- Threaded anchor for a handle's pivot screw in the plastic end wall of a fan module. Two per module, 40,000 a year.
- Datum: centre of its outer face.
- The wall is 3.0 mm thick here; its outside lies 0.5 mm behind the datum. A fan stands 4.0 mm behind the datum.
- The screw is M3, with a 5 mm shoulder that is tightened against the outer face.
- A spring washer of 10 mm outside diameter bears on the same face and rubs as the handle turns.
- Load: 170 N across the screw, 2.2 mm outside the datum, in any direction.
- Indoor air, 0 to 40 °C.

The load acts outside the wall, so it tries to tilt the anchor more than to pull it out. About its middle that is 170 x 3.95 = 672 N mm. I make it a spool, 12 mm across and 3.5 mm long, with a waist 9 mm across and 1.3 mm wide, and the wall is moulded into the waist. The ledge of plastic between the two flanges then sees about 6 MPa.

The spool stands 0.5 mm proud and ends flush with the inside of the wall, so the washer runs on metal and the fan keeps its room. The M3 thread goes right through, so the screw, with its 0.6 mm relief, engages 2.9 mm.

It is turned from free-cutting steel in one chucking, with a knurled rim against turning, and zinc plated.

The model, in OpenSCAD:

```openscad
// Insert. A spool: the wall that is moulded into its waist keeps it from tilting.

$fn = 96;

THREAD_D = 3;
INSERT_D = 12;
INSERT_L = 3.5;
WAIST_D = 9;
WAIST_W = 1.3;

bore = THREAD_D;

eps = 0.01;

module waist() {
    translate([0, 0, (-INSERT_L - WAIST_W) / 2])
        difference() {
            cylinder(d = INSERT_D + 1, h = WAIST_W);
            translate([0, 0, -eps])
                cylinder(d = WAIST_D, h = WAIST_W + 2 * eps);
        }
}

difference() {
    translate([0, 0, -INSERT_L])
        cylinder(d = INSERT_D, h = INSERT_L);
    translate([0, 0, -INSERT_L - eps])
        cylinder(d = bore, h = INSERT_L + 2 * eps);
    waist();
}
```
